Two panel controls, a main switch and a brake release, sit sunk behind round windows in the robot's curved rear cover. Something has to hold them there from the plate above.

Take the plate's underside as height zero and measure depth inward from the surface on which the main switch's bezel bears. The controls are centred 40 and 82 below the plate, one under the other. Both need a standard 22 mm panel hole. The release's body is 30 square behind the panel; the panel nuts are 27 across flats. The plate has two M4 threads, 28 apart, at a depth of 24. The cover's inside is 7.5 outward of the bezel surface at the centre line, and curves with a radius of 247. The deck over the plate has a rim that hangs inside the cover, down to 13 below the plate's underside. At the centre line the rim's inside is 3.4 outward of the bezel surface up to 6 below the plate, and from there leans in to 0.5 inward of it at height zero.

A hard thumb gives 50 N on either control. Staff press them many times a day. One per robot, 300 a year.

One angle does it: a foot under the plate and a panel hanging from it, laser-cut from 3 mm 5052 and bent once. A moulded bracket would need a tool for 300 pieces.

The panel is 44 wide and 102 long. That leaves about 11 beside each 22.3 hole and 9 below the lower one, and its corners clear the curved cover by over 6. The deck's rim is nearer: the bend, 6 in radius on its outside, clears it by only about 1, so the panel can't move outward and the bend can't be left sharp. With the holes 42 apart, 27 mm nuts and a 30 mm body fit one above the other.

A 50 N push on the lower control bends the panel most where the upper hole weakens it: 50 × 42 = 2.1 N m on 21.7 of remaining width gives 65 MPa. At the foot's two screw holes it is 4.1 N m on 35 of width, or 78 MPa. Both are under half of yield. The foot is 34 deep, with two 4.5 holes at 24. The panel's lower corners are rounded by 6.

CAD program (CadQuery, mm):

```python
"""Switch bracket. Hangs under the lamp plate, and holds main switch and brake release sunk behind their windows in the rear shell.

Drawn lying on its panel: y runs down from the plate's underside, z inward from the surface under the main switch's bezel.
LAMP_Z (the plate's underside), SWITCH_Z and RELEASE_Z are heights above the floor.
"""

import cadquery as cq

CLEAR = {3: 3.4, 4: 4.5, 5: 5.5, 6: 6.6}


def both(*spots):
    """Each spot on the left and on the right."""
    return [(side * x, y) for x, y in spots for side in (1, -1)]


STOP_HOLE = 22.3
LAMP_Z = 475
SWITCH_Z = 435
RELEASE_Z = 393
SWITCH_BRACKET, SWITCH_FOOT_HOLES = (44, 34, 102), both((14, 24))
BRACKET_T = 3

size = SWITCH_BRACKET
t = BRACKET_T

width, up, along = size
result = (
    cq.Workplane("YZ")
    .moveTo(along, 0)
    .lineTo(2 * t, 0)
    .tangentArcPoint((0, 2 * t), relative=False)
    .lineTo(0, up)
    .lineTo(t, up)
    .lineTo(t, 2 * t)
    .tangentArcPoint((2 * t, t), relative=False)
    .lineTo(along, t)
    .close()
    .extrude(width / 2, both=True)
    .edges("|Z")
    .edges(">Y")
    .fillet(6)
    .copyWorkplane(cq.Workplane("XY"))
    .pushPoints([(0, LAMP_Z - z) for z in (SWITCH_Z, RELEASE_Z)])
    .circle(STOP_HOLE / 2)
    .cutBlind(t)
    .copyWorkplane(cq.Workplane("XZ"))
    .pushPoints(SWITCH_FOOT_HOLES)
    .circle(CLEAR[4] / 2)
    .cutBlind(-t)
)
```
